The folding crank arm of a hand coffee grinder hinges on this part, which turns with the lid and drives the shaft. Take the centre of the lid's flat top as origin, with the open arm pointing forward. The arm is an inverted channel, 11 mm wide outside and 9 mm inside. Its pivot lies 30 mm behind the origin and 4.25 mm up, and when open the underside of its web is level at 7.75 mm. Folding, it swings back over the top by 271 degrees, and its rear corner sweeps 5.9 mm round the pivot. A 0.55 mm wave washer sits on each side of the arm. The hinge pin has a 3.5 mm shank and a 2.5 mm tail that is riveted at the far side. At the origin an oblong key, 15.2 x 5.2 mm with 0.7 mm corners, takes the torque. The knob, 118 mm forward, may be pushed sideways with 34 N. Used outdoors; 30,000 a year.

A U of 1 mm sheet gives both ears and a floor for the key in one stamping. Inside, the cheeks stand 12.1 mm apart: the arm plus two washers.

The pin alone would hold the arm poorly against side load, so a lug turns up at the front, 8.5 mm wide inside the arm's 9 mm. The open arm also rests on it. With 34 N on the knob the lug takes about 100 N and the hinge the difference, 66 N. Each ear is 4.8 mm high where it leaves the floor, 10 mm from the pin, so one ear alone would see 66 x 10 / 0.8 = about 825 MPa. That settles hardened 420 stainless.

The floor stops 20 mm behind the centre; carried on to the ears, it would foul the arm's rear corner. The holes are drilled in line after bending, 3.7 mm near and 2.7 mm far, so the pin's shank stops against the far ear.

CAD program (FreeCAD, mm):

```python
"""Bracket."""

import math

import FreeCAD as App
import Part
from FreeCAD import Vector

SHEET = 1
BEND_R = 1.5
CORNER_R = 1
ARM_W = 11
ARM_GAP = 0.55
PIVOT_X, PIVOT_DROP, EAR_D = -30, 4.5, 7.5  # the pivot lies beyond the lid's rim, and drops below the arm's top
FLOOR_FROM, FLOOR_TO, CHEEK_H, RELIEF_H = -20, 17.5, 8, 3.2
PIN_D = 3.5
PIN_TAIL_D = 2.5
LUG_X, LUG_R, LUG_PLAY = 21, 1.5, 0.5  # upturned lug that the open arm sits on and drives
RIVET_PLAY = 0.2
KEY_L = 15.2
KEY_W = 5.2
KEY_R = 0.7
EAR_R, BEND_OUT = EAR_D / 2, BEND_R + SHEET
PIVOT_H = CHEEK_H - EAR_R
BRACKET_W = ARM_W + 2 * (ARM_GAP + SHEET)
PIN_HOLE, TAIL_HOLE = PIN_D + RIVET_PLAY, PIN_TAIL_D + RIVET_PLAY
LUG_W, LUG_H = ARM_W - 2 * SHEET - LUG_PLAY, PIVOT_H + PIVOT_DROP - SHEET

X, Y, Z = Vector(1, 0, 0), Vector(0, 1, 0), Vector(0, 0, 1)


def edges_along(shape, axis):
    """The straight edges parallel to an axis."""
    return [
        e
        for e in shape.Edges
        if isinstance(e.Curve, Part.Line) and abs(e.tangentAt(e.FirstParameter).dot(axis)) > 0.999
    ]


def half_channel(origin, across, reach, height):
    """Half the section of a U bent from sheet, its back on the across axis."""

    def at(u, z):
        return origin + across * u + Z * z

    def bend(radius):
        u, d = reach - BEND_OUT, radius * math.sqrt(0.5)
        return Part.Arc(
            at(u, BEND_OUT - radius), at(u + d, BEND_OUT - d), at(u + radius, BEND_OUT)
        ).toShape()

    wall = Part.makePolygon([
        at(reach, BEND_OUT),
        at(reach, height),
        at(reach - SHEET, height),
        at(reach - SHEET, BEND_OUT),
    ])
    back = Part.makePolygon([
        at(reach - BEND_OUT, SHEET),
        at(0, SHEET),
        at(0, 0),
        at(reach - BEND_OUT, 0),
    ])
    return Part.Face(Part.Wire([bend(BEND_OUT), *wall.Edges, bend(BEND_R), *back.Edges]))


def bracket_cheek():
    """A cheek, from its bend upward."""
    ear_x = PIVOT_X + math.sqrt(EAR_R**2 - (PIVOT_H - RELIEF_H) ** 2)  # where the ear meets the relief

    def at(x, z):
        return Vector(x, BRACKET_W / 2, z)

    def corner(solid, x, z):
        point = Vector(x, (BRACKET_W - SHEET) / 2, z)
        return min(solid.Edges, key=lambda e: e.CenterOfMass.distanceToPoint(point))

    ear = Part.Arc(at(PIVOT_X, CHEEK_H), at(PIVOT_X - EAR_R, PIVOT_H), at(ear_x, RELIEF_H)).toShape()
    rest = Part.makePolygon([
        at(ear_x, RELIEF_H),
        at(FLOOR_FROM, RELIEF_H),
        at(FLOOR_FROM, BEND_OUT),
        at(FLOOR_TO, BEND_OUT),
        at(FLOOR_TO, CHEEK_H),
        at(PIVOT_X, CHEEK_H),
    ])
    cheek = Part.Face(Part.Wire([ear, *rest.Edges])).extrude(Y * -SHEET)
    cheek = cheek.makeFillet(
        CORNER_R, [corner(cheek, FLOOR_TO, CHEEK_H), corner(cheek, ear_x, RELIEF_H)]
    )
    return cheek.makeFillet(SHEET / 2, [corner(cheek, FLOOR_FROM, RELIEF_H)])


floor = half_channel(
    Vector(FLOOR_FROM, 0, 0), Y, BRACKET_W / 2, RELIEF_H - SHEET / 2
).extrude(X * (FLOOR_TO - FLOOR_FROM))

lug = half_channel(Vector(0, -LUG_W / 2, 0), X, LUG_X, LUG_H).extrude(Y * LUG_W)
lug = lug.makeFillet(LUG_R, [e for e in edges_along(lug, X) if e.CenterOfMass.z > LUG_H - 0.01])

# the slot in lid and bracket
key = Part.makeBox(KEY_L, KEY_W, SHEET, Vector(-KEY_L / 2, -KEY_W / 2, 0))
key = key.makeFillet(KEY_R, edges_along(key, Z))

half = floor.fuse(bracket_cheek())
bracket = half.multiFuse([half.mirror(Vector(0, 0, 0), Y), lug]).removeSplitter().cut(key)

pivot = Vector(PIVOT_X, 0, PIVOT_H)
pin_hole = Part.makeCylinder(PIN_HOLE / 2, BRACKET_W, pivot, Y * -1)
tail_hole = Part.makeCylinder(TAIL_HOLE / 2, BRACKET_W, pivot, Y)

result = bracket.cut(pin_hole).cut(tail_hole).removeSplitter()
Part.show(result)
```
